The knee support of a jumping stilt stands on two 16 mm tubes, and this part ties both to the back of the upright, a box tube 35 mm wide. Take the centre line of the upright's rear face, at this part's mid-height, as datum. Two M6 bolts run forward through the upright, on its centre line, 18 mm above and below. The tubes stand 48 mm to each side. A steel band round each has flat tails, whose rear face lies 3 mm in front of the datum; two M6 screws, put in from behind, pass through them 28 mm to the side, also 18 mm above and below. The rider can pull the support forward with 300 N, up to 257 mm above the datum. Make 4,000 a year, to live outdoors.

Each tube brings 150 N × 257 mm = 38.6 Nm, which twists the plate between tube and upright. Behind the upright the plate is 8 mm thick and 60 mm high, and the twist gives 38,600 / (60 × 8² / 3) = 30 MPa, low for 6061-T6.

A groove 35.4 mm wide and 3 mm deep takes the upright's back, so the plate can't turn on its two bolts. The same step brings the wings forward to the bands' tails, and makes them 11 mm thick. The wings reach 48 mm to each side, and their rear corners slope away beyond the screw heads.

Groove, wings and slopes are one constant section, so the plate is a 60 mm slice of an extrusion. It needs only six 6.6 mm holes, drilled in a jig, and black anodising.

CAD program (CadQuery, mm):

```python
"""Clamp plate. Carries both tube clamps. The back of the upright lies in its groove, at x = 0"""

import cadquery as cq

inner_w = 35  # across the upright
m6_hole = 6.6
clamp_z = 751
clamp_h = 60
clamp_y = 28
clamp_pitch = 36
wing_w, wing_t, groove_w, groove_depth = 96, 11, inner_w + 0.4, 3
clamp_rows = (clamp_z - clamp_pitch / 2, clamp_z + clamp_pitch / 2)
wing_half = [(0, groove_w / 2), (-groove_depth, groove_w / 2), (-groove_depth, wing_w / 2), (0, wing_w / 2), (wing_t - groove_depth, clamp_y + 8)]
wing_section = [*[(x, -y) for x, y in wing_half], *wing_half[::-1]]
wing_holes = [(y, z - clamp_z) for y in (-clamp_y, 0, clamp_y) for z in clamp_rows]

result = (
    cq.Workplane("XY")
    .polyline(wing_section)
    .close()
    .extrude(clamp_h / 2, both=True)
    .copyWorkplane(cq.Workplane("YZ", origin=(wing_t - groove_depth, 0, 0)))
    .pushPoints(wing_holes)
    .hole(m6_hole)
)
```
